The carrier of a 5:1 planetary gear takes the force of three planets to the output at up to 800 rpm. Distances run forward from its face towards the planets.

Three 6 mm pins are pressed in on radius 18 mm, with 241 N each at peak. The 16 mm sun gear ends 0.5 mm behind the face and must not touch. Two bearings of 17 mm bore lie from 9.5 to 19.5 and 34.5 to 46.5 mm; a shim, nominally 1.1 mm thick, and a circlip hold them. A 17 mm lip seal runs from 50.5 to 57.5 mm. The housing leaves a 52 mm bore from 0.5 to 8 mm.

The customer's hub needs 14 k6 from 59.5 to 83.5 mm, a shoulder behind it, a 5 x 5 x 16 mm key and an M5 centre thread. It brings 13 Nm and 400 N sideways at 71.5 mm. 600 a year.

Plate and shaft are one piece of 42CrMo4, so no joint has to carry the 13 Nm. It is turned and milled, hardened under the seal, then ground.

The plate is 7 mm thick and three-cornered, with 6.5 mm radii about the pins. That leaves 3.5 mm of steel outside each hole and 1.5 mm of room in the housing. The holes are 5.97 mm for the press fit. A recess, 18 mm wide and 1.5 mm deep, keeps the sun 2 mm away.

A 20 mm collar stops the first bearing. At the front bearing's middle the side load bends the 17 mm shaft with 32 x 400 x 31 / (π x 17³) = 26 MPa, low for this steel. A 16.2 mm groove takes the circlip. The seal's track is ground to 16.97 mm, so that the bearings slide over it. At 59.5 mm the shaft steps down to 14 mm, which forms the hub's shoulder.

CAD program (FreeCAD, mm):

```python
"""Carrier."""

import math
import FreeCAD as App
import Part
from FreeCAD import Vector

PILOT_PLAY = 0.03
SEAT_GRIP = 0.005  # k5 journal in a bearing
PRESS = 0.02
PITCH = {2.5: 0.45, 3: 0.5, 4: 0.7, 5: 0.8}
DRILL_POINT = 140
SHIELD_L = 13
HOUSING_L = 129
FLANGE_T = 8
CLIP_T, CLIP_SLOT = 1, 1.1
ADAPTER_L = 42
MODULE, SUN_TEETH, PLANET_TEETH, PLANETS = 0.8, 18, 27, 3
PLANET_R = MODULE * (SUN_TEETH + PLANET_TEETH) / 2
RING_W = 12
RING_PROUD = 2
PLANET_W = 10
THRUST_T = 0.5
PIN_D = 6
RELIEF_R = 0.5
RELIEF_DEPTH = 0.2
CARRIER_T, LOBE_R, COLLAR_D, COLLAR_L, SUN_ROOM = 7, 6.5, 20, 2.5, (18, 1.5)
CARRIER_BEARING = (17, 35, 10)
OUTPUT_BEARING = (17, 40, 12)
RIB_L = 15
PRELOAD_SHIM = (24, 17.06, 1.1)  # DIN 988, made up in steps of 0.05 for the width and play of the bearings, so that the pair has about 100 N of preload
OUTPUT_CLIP = dict(groove=16.2, lug=3.8, back=2.3, hole=1.7, wide=3.4, gap=3.3)  # DIN 471 17 x 1
OUTPUT_SEAL = (17, 40)
SEAL_W = 7
OUTPUT_D, OUTPUT_L, KEY_W, KEY_L, KEY_DEPTH = 14, 24, 5, 16, 3  # 14 k6 with a DIN 6885 key
SHOULDER_PROUD = 2  # a hub stops on the shaft, clear of nose and seal
END_SCREW, END_THREAD, END_DRILL, END_CONE = 5, 12.5, 17, 8.1  # DIN 332-2 D M5, for the screw that draws a hub on
Y_FRONT = SHIELD_L + HOUSING_L
Y_FACE = Y_FRONT + FLANGE_T
Y_GEAR = Y_FACE + ADAPTER_L
Y_RING = Y_GEAR - RING_PROUD
Y_PLANET = Y_RING + (RING_W - PLANET_W) / 2
Y_CARRIER = Y_PLANET + PLANET_W + THRUST_T
Y_CARRIER_BEARING = Y_CARRIER + CARRIER_T + COLLAR_L
Y_OUTPUT_BEARING = Y_CARRIER_BEARING + CARRIER_BEARING[2] + RIB_L
Y_OUTPUT_CLIP = Y_OUTPUT_BEARING + OUTPUT_BEARING[2] + PRELOAD_SHIM[2]
Y_OUTPUT_GROOVE = Y_OUTPUT_CLIP - (CLIP_SLOT - CLIP_T)  # the preload holds the circlip on the groove's front flank
Y_NOSE = Y_OUTPUT_GROOVE + CLIP_T + 2 + SEAL_W
Y_END = Y_NOSE + SHOULDER_PROUD + OUTPUT_L
Y_KEY = Y_END - OUTPUT_L / 2


def turn_xy(point, angle):
    c, s = math.cos(math.radians(angle)), math.sin(math.radians(angle))
    return (c * point[0] - s * point[1], s * point[0] + c * point[1])


def around(point, count, first=0):
    return [turn_xy(point, first + k * 360 / count) for k in range(count)]


PIN_HOLES = around((PLANET_R, 0), PLANETS)


def chamfered(corners):
    """The points (radius, z) of a turned section, with its chamfers cut."""
    plain = [Vector(c[0] / 2, 0, c[1]) for c in corners]
    points = []
    for k, (corner, here) in enumerate(zip(corners, plain)):
        if corner[2:]:
            points += [here + (plain[n % len(plain)] - here).normalize() * corner[2] for n in (k - 1, k + 1)]
        else:
            points.append(here)
    return points


def half_section(corners):
    points = chamfered(corners)
    return Part.Face(Part.makePolygon(points + points[:1]))


def point_depth(d):
    return d / 2 / math.tan(math.radians(DRILL_POINT / 2))


CARRIER_D, OUTPUT_JOURNAL, OUTPUT_END = 2 * (PLANET_R + LOBE_R) + 0.5, OUTPUT_BEARING[0] + SEAT_GRIP, OUTPUT_D + SEAT_GRIP
CARRIER_CLIP, CARRIER_L, CARRIER_KEY = Y_OUTPUT_GROOVE - Y_CARRIER, Y_END - Y_CARRIER, Y_KEY - Y_CARRIER
CARRIER_STEP, SEAL_TRACK = CARRIER_L - OUTPUT_L, OUTPUT_SEAL[0] - PILOT_PLAY  # the bearings slide over the track; the seal goes on over a sleeve
END_CORE, END_CONE_L = END_SCREW - PITCH[END_SCREW], (END_CONE - END_SCREW) / 2 / math.tan(math.radians(30))
CARRIER = [
    (SUN_ROOM[0], 0), (CARRIER_D, 0), (CARRIER_D, CARRIER_T), (COLLAR_D, CARRIER_T, 1.5), (COLLAR_D, CARRIER_T + COLLAR_L, 0.3), (OUTPUT_JOURNAL, CARRIER_T + COLLAR_L),
    (OUTPUT_JOURNAL, CARRIER_CLIP), (OUTPUT_CLIP["groove"], CARRIER_CLIP), (OUTPUT_CLIP["groove"], CARRIER_CLIP + CLIP_SLOT), (SEAL_TRACK, CARRIER_CLIP + CLIP_SLOT),
    (SEAL_TRACK, CARRIER_STEP, 0.2), (OUTPUT_END, CARRIER_STEP), (OUTPUT_END, CARRIER_L, 0.8), (END_CONE, CARRIER_L), (END_SCREW, CARRIER_L - END_CONE_L),
    (END_SCREW, CARRIER_L - END_THREAD), (END_CORE, CARRIER_L - END_THREAD), (END_CORE, CARRIER_L - END_DRILL), (0, CARRIER_L - END_DRILL - point_depth(END_CORE)),
    (0, SUN_ROOM[1]), SUN_ROOM,
]
PIN_HOLE, KEYWAY_W = PIN_D - 1.5 * PRESS, KEY_W - PRESS  # the keyway is P9
CARRIER_OUTLINE = around((PLANET_R + 2 * LOBE_R, 0), PLANETS)

part = half_section(CARRIER).revolve(Vector(0, 0, 0), Vector(0, 0, 1), 360)

corners = [Vector(x, y, 0) for x, y in CARRIER_OUTLINE]
outline = Part.Face(Part.makePolygon(corners + corners[:1])).extrude(Vector(0, 0, CARRIER_L))
outline = outline.makeFillet(LOBE_R, [e for e in outline.Edges if e.BoundBox.ZLength > CARRIER_L / 2])
part = part.common(outline)

# relief for the grinding wheel
relief = Part.makeTorus(OUTPUT_D / 2 - RELIEF_DEPTH + RELIEF_R, RELIEF_R, Vector(0, 0, CARRIER_STEP + RELIEF_R))
part = part.cut(relief)

for x, y in PIN_HOLES:
    part = part.cut(Part.makeCylinder(PIN_HOLE / 2, CARRIER_T, Vector(x, y, 0)))

# keyway
r = KEYWAY_W / 2
floor = OUTPUT_D / 2 - KEY_DEPTH
low, high = CARRIER_KEY - KEY_L / 2 + r, CARRIER_KEY + KEY_L / 2 - r
a, b = Vector(r, floor, low), Vector(r, floor, high)
c, d = Vector(-r, floor, high), Vector(-r, floor, low)
slot = Part.Wire([
    Part.LineSegment(a, b).toShape(),
    Part.Arc(b, Vector(0, floor, high + r), c).toShape(),
    Part.LineSegment(c, d).toShape(),
    Part.Arc(d, Vector(0, floor, low - r), a).toShape(),
])
part = part.cut(Part.Face(slot).extrude(Vector(0, OUTPUT_D, 0)))

result = part.removeSplitter()
Part.show(result)
```
